Two robot wrist servos, each 53 mm across, must be joined at right angles. The datum is where their axes cross: z points away from the lower servo, x toward the next one.

- Lower servo: turning flange 32 mm across, its face at z = -33.5. M3 threads on a 26.4 mm circle at 30° and 60° in each quadrant; 2.5 mm dowel at 0°. The servo's still front end is at z = -35.
- Next servo: rear end at x = 2.5. Six M3 threads on a 47 mm circle, from 30° off the foot's direction, begin at x = 24.7; 2.5 mm dowel at 120°. Its 40.5 mm board reaches x = 1.6, its plugs x = -7.2. The cable anchor on the board reaches x = -9.2; its legs lie within a 38.8 mm circle round the x axis.
- Cover on the -x side: two 2 mm pegs, 25 mm from the x axis, 45° to either side of the top; M2 screw at x = -19, z = -22.5.

A plug 13.9 x 5 mm passes up from the flange. Peak torque 28 Nm. 200 a year.

I start from a turned 57 mm blank with a ball end, in 6061-T6, and mill both sides away to leave a 7 mm wall across a foot. The cheeks fall at 45° and meet the wall with a 10 mm radius. The piece is tumbled and clear anodised.

The foot has a recess 32 mm across and 1 deep for the flange. Its 16 mm bore passes the plug, whose diagonal is 14.8 mm. The foot screws' counterbores run down past the wall with 0.1 mm to spare.

The next servo sits in a 1 mm recess, inside a saddle of 54 mm. A 39 mm opening, stepped to 41.5 mm, takes its board, plugs and cable anchor, whose legs pass with 0.1 mm to spare. Its screws enter from the cover's side, with heads sunk 3.3 mm and 2.7 mm of wall under them. A rib with an M2 thread and two 2.2 mm holes hold the cover.

CAD program (FreeCAD, mm):

```python
"""Housing bracket 57."""

import math
import FreeCAD as App
import Part
from FreeCAD import Vector

PILOT = 1  # depth of the recess that centres a servo's rear or its output flange
SLIP = 0.04  # play of a pilot or a bonded seat, on the diameter
LEAD = 0.3  # lead-in chamfer
M2_PITCH = 0.4
M3_CLEAR, M3_COARSE, M3_SINK = 3.4, 3.6, 6
HEAD_ROOM = 0.3  # a sunk head lies this far under the face


def spaced(count, first=0):
    return [first + k * 360 / count for k in range(count)]


PAIRED = [a + b for a in spaced(4) for b in (30, 60)]  # eight holes that leave the way free for a bracket's wall

DOWEL_HOLE = 3.6
DOWEL_FREE = 0.02

# the small servo
od, wall, foot = 53, 7, 34.5
room, flange = 41.5, 32
dowel, dowel_at = 2.5, 120
window, opening = 16, 39
rear_bolts_r, rear_bolts_angles = 23.5, spaced(6, 30)
foot_bolts_r, foot_bolts_length, foot_bolts_grip = 13.2, 8, 4

PROUD, SADDLE = 2, 0.5  # a bracket stands proud of its servo; gap round the servo in its saddle
BOSS_H = 3
BLEND = 10  # radius in which a cheek meets the wall
HOLLOW_ROOT = 4  # the screws' counterbores start so far before the wall
CAP_SCREW = 4
CAP_SCREW_GRIP = 4
RIB_WIDTH, RIB_BACK, RIB_HEIGHT, RIB_ROOT = 6, 7.5, 7.5, 5.5  # the rib that takes the cap's screw
BOARD_REBATE = 1.5  # behind a small servo, whose drive board stands out of its housing
PEG_HOLE = 2.2
PEG_LENGTH = 3
PEG_IN = 1.5
PEGS = (135, 225)

X, Z = Vector(1, 0, 0), Vector(0, 0, 1)

r = od / 2
w, far = wall / 2, r + PROUD + 1
foot_level = -foot + PILOT  # the level at which a foot bears on the thread of what it is screwed to
foot_seat = foot_level + foot_bolts_length - foot_bolts_grip
window_top = 3 - opening / 2  # the foot's bore opens into a housing bracket's wall


def polar(r, angle, z=0):
    return Vector(r * math.cos(math.radians(angle)), r * math.sin(math.radians(angle)), z)


def on_wall(x, r, angles):
    """Places on a circle round the X axis, with angle 0 toward the foot."""
    return [Vector(x, r * math.sin(math.radians(a)), -r * math.cos(math.radians(a))) for a in angles]


def arc(start, middle, end):
    return Part.Arc(start, middle, end).toShape()


def drilled(at, way, d, depth):
    return Part.makeCylinder(d / 2, depth, at, way)


def tap_depths(pitch, grip):
    """Depth of the full thread and of the core hole, for a screw that engages grip."""
    thread = round(grip + 1.5 * pitch + 0.05, 1)
    return thread, round(thread + 1.5 * pitch + 0.05, 1)


def tapped(at, way, m, pitch, grip):
    thread, core = tap_depths(pitch, grip)
    return [drilled(at, way, m, thread), drilled(at, way, m - pitch, core)]


def counterbored(at, way, sunk, through, hole):
    return [drilled(at, way, M3_SINK, sunk), drilled(at, way, hole, through)]


def bracket_section():
    """The turned blank: a cylinder with a ball end, the foot's pilot and the cable bore."""
    R, z = r + PROUD, -foot
    points = [Vector(x, 0, y) for x, y in (
        (0, R), (0, window_top), (window / 2, window_top),
        (window / 2, z + PILOT + 0.5), (window / 2 + 0.5, z + PILOT),
        (flange / 2, z + PILOT), (flange / 2, z + LEAD), (flange / 2 + LEAD, z),
        (R - 1, z))]
    h = math.sqrt(0.5)
    rim, side = Vector(R, 0, z + 1), Vector(R, 0, 0)
    edges = Part.makePolygon(points).Edges
    edges.append(arc(points[-1], Vector(R - 1 + h, 0, z + 1 - h), rim))
    edges.append(Part.LineSegment(rim, side).toShape())
    edges.append(arc(side, Vector(R * h, 0, R * h), points[0]))
    return Part.Face(Part.Wire(edges))


def ribbed_saddle():
    """The floor of the saddle under the cap, round the rib."""
    R, half = r + SADDLE, RIB_WIDTH / 2
    y = half + RIB_ROOT
    z = -math.sqrt((R - RIB_ROOT) ** 2 - y ** 2)  # (y, z) is the centre of the rib's fillet
    end = math.atan2(z, y)
    middle = (end + math.pi) / 2 + math.pi / 2 + math.pi / 2
    middle = (math.pi + end + 2 * math.pi) / 2
    ym, zm = y + RIB_ROOT * math.cos(middle), z + RIB_ROOT * math.sin(middle)
    ye, ze = R * math.cos(end), R * math.sin(end)
    top = RIB_HEIGHT - R
    edges = [
        arc(Vector(-w, half, z), Vector(-w, ym, zm), Vector(-w, ye, ze)),
        arc(Vector(-w, ye, ze), Vector(-w, 0, R), Vector(-w, -ye, ze)),
        arc(Vector(-w, -ye, ze), Vector(-w, -ym, zm), Vector(-w, -half, z))]
    edges += Part.makePolygon([
        Vector(-w, -half, z), Vector(-w, -half, top), Vector(-w, half, top), Vector(-w, half, z)]).Edges
    return Part.Face(Part.Wire(edges))


def beside_wall(way):
    """The room on a wall's servo side (way 1) or cap side (way -1), seen across: along the wall, round the blend, and down the cheeks at 45 degrees."""
    t = BLEND * math.tan(math.radians(22.5))
    d = t * math.sqrt(0.5)
    a = math.radians(202.5)
    start = Vector(way * (w + d), -far, -w - d)
    middle = Vector(way * (w + BLEND + BLEND * math.cos(a)), -far, t - w + BLEND * math.sin(a))
    end = Vector(way * w, -far, t - w)
    edges = [arc(start, middle, end)]
    edges += Part.makePolygon([
        end, Vector(way * w, -far, far), Vector(way * far, -far, far), Vector(way * far, -far, -far), start]).Edges
    return Part.Face(Part.Wire(edges))


part = bracket_section().revolve(Vector(0, 0, 0), Z, 360)
for side in (1, -1):
    part = part.cut(beside_wall(side).extrude(Vector(0, 2 * far, 0)))
for x in (w, RIB_BACK - r - far):  # saddles
    part = part.cut(Part.makeCylinder(r + SADDLE, far, Vector(x, 0, 0), X))
part = part.cut(ribbed_saddle().extrude(Vector(-far, 0, 0))).removeSplitter()

holes = tapped(Vector(RIB_BACK - r, 0, CAP_SCREW - r), X, 2, M2_PITCH, CAP_SCREW_GRIP)
for at in on_wall(-w, r - PEG_IN, PEGS):
    holes.append(drilled(at, X, PEG_HOLE, PEG_LENGTH + 0.5))
servo_side = Vector(w, 0, 0)
holes.append(drilled(servo_side, -X, od + SLIP, PILOT))
holes.append(drilled(servo_side, -X, opening, wall))
holes.append(drilled(servo_side, -X, room, PILOT + BOARD_REBATE))
for at in on_wall(-w - HOLLOW_ROOT, rear_bolts_r, rear_bolts_angles):
    holes += counterbored(at, X, HOLLOW_ROOT + 3 + HEAD_ROOM, HOLLOW_ROOT + wall, M3_COARSE)
for at in on_wall(w - PILOT, rear_bolts_r, [dowel_at]):
    holes.append(drilled(at, -X, dowel + DOWEL_FREE, DOWEL_HOLE))
for angle in PAIRED:
    holes += counterbored(polar(foot_bolts_r, angle), -Z, -foot_seat, foot + BOSS_H, M3_CLEAR)
holes.append(drilled(polar(foot_bolts_r, 0, foot_level), Z, dowel + DOWEL_FREE, DOWEL_HOLE))
for hole in holes:
    part = part.cut(hole)

result = part.removeSplitter()
Part.show(result)
```
